Two compression springs in a rod feeder push against the frame, each between two side plates. This piece is the fixed end of either spring.

- Plates 22 mm apart. Each has a locating hole 7 mm across and 2.2 mm deep, with a hole for an M4 screw through its middle; at one place only one plate has the screw.
- The spring's end lies 4.5 mm from the line through the two holes, midway between the plates.
- Springs: both 14 mm inside; one of 3 mm wire pushing with up to 450 N, one of 1.2 mm wire with less than 20 N.
- They lean 20 degrees one way and 14 degrees the other from vertical.
- The spring must not slip off sideways.
- Wet surroundings. 400 a year, one pattern for both.

Because the two springs lean differently, the seat should find its own angle. Round ends do that: 6.95 mm pilots, 2 mm long, turn in the plates' holes until the screw is tightened, and the spring squares the face.

The blank is turned from 20 mm aluminium bar, 22 mm between shoulders, with a 3.3 mm through hole threaded M4 for 11 mm at each end. Milling then cuts one side flat, 4.5 mm from the axis, and leaves a round boss of 13.6 mm. The boss enters the 14 mm spring with 0.4 mm of play and stands up to 5.5 mm high, so the coil cannot walk off.

The flat is 17.9 mm wide. The heavy spring is 20 mm across, so its wire overhangs by about 1 mm at two sides and is fully carried along the other two. Each pilot takes 225 N on about 25 mm², or 9 MPa.

The model, in FreeCAD:

```python
"""Spring seat."""

import FreeCAD as App
import Part
from FreeCAD import Vector

PITCH = {2.5: 0.45, 3: 0.5, 4: 0.7, 5: 0.8, 6: 1}
LEAD_IN = 0.4
INNER = 11
STAY_PILOT = 7
STAY_PILOT_L = 2
STAY_THREAD = 11
SEAT_D = 20
SPRING_BOSS = 13.6
SPRING_SEAT = 4.5


def turned(profile):
    """Revolves a closed profile of (diameter, z) about z."""
    points = [Vector(d / 2, 0, z) for d, z in profile]
    face = Part.Face(Part.makePolygon(points + points[:1]))
    return face.revolve(Vector(0, 0, 0), Vector(0, 0, 1), 360)


def stepped(start, steps, bore=0, edge=LEAD_IN):
    """The profile of a shaft that starts at z = start, with steps (diameter, end z) and chamfered outer corners."""
    profile, sizes = [(bore, start)], [0, *(d for d, _ in steps), 0]
    for k, (d, end) in enumerate(steps):
        first, last = (min(edge, (d - max(other, bore)) / 4) for other in (sizes[k], sizes[k + 2]))
        profile += [(d - 2 * first, start), (d, start + first)] if first > 0 else [(d, start)]
        profile += [(d, end - last), (d - 2 * last, end)] if last > 0 else [(d, end)]
        start = end
    return profile + [(bore, start)]


def stay(d):
    end = INNER + STAY_PILOT_L
    part = turned(stepped(-end, [(STAY_PILOT - 0.05, -INNER), (d, INNER), (STAY_PILOT - 0.05, end)], 4 - PITCH[4]))
    for way in (1, -1):
        part = part.cut(Part.makeCylinder(4 / 2, STAY_THREAD, Vector(0, 0, way * end), Vector(0, 0, -way)))
    return part


# Turned so that the seam of the outer face falls in the material cut away beside the boss
seat = stay(SEAT_D).rotated(Vector(0, 0, 0), Vector(0, 0, 1), 53)
waste = Part.makeBox(SEAT_D, 2 * SEAT_D, 2 * SEAT_D, Vector(SPRING_SEAT, -SEAT_D, -SEAT_D))
boss = Part.makeCylinder(SPRING_BOSS / 2, SEAT_D, Vector(SPRING_SEAT, 0, 0), Vector(1, 0, 0))

result = seat.cut(waste.cut(boss))
Part.show(result)
```
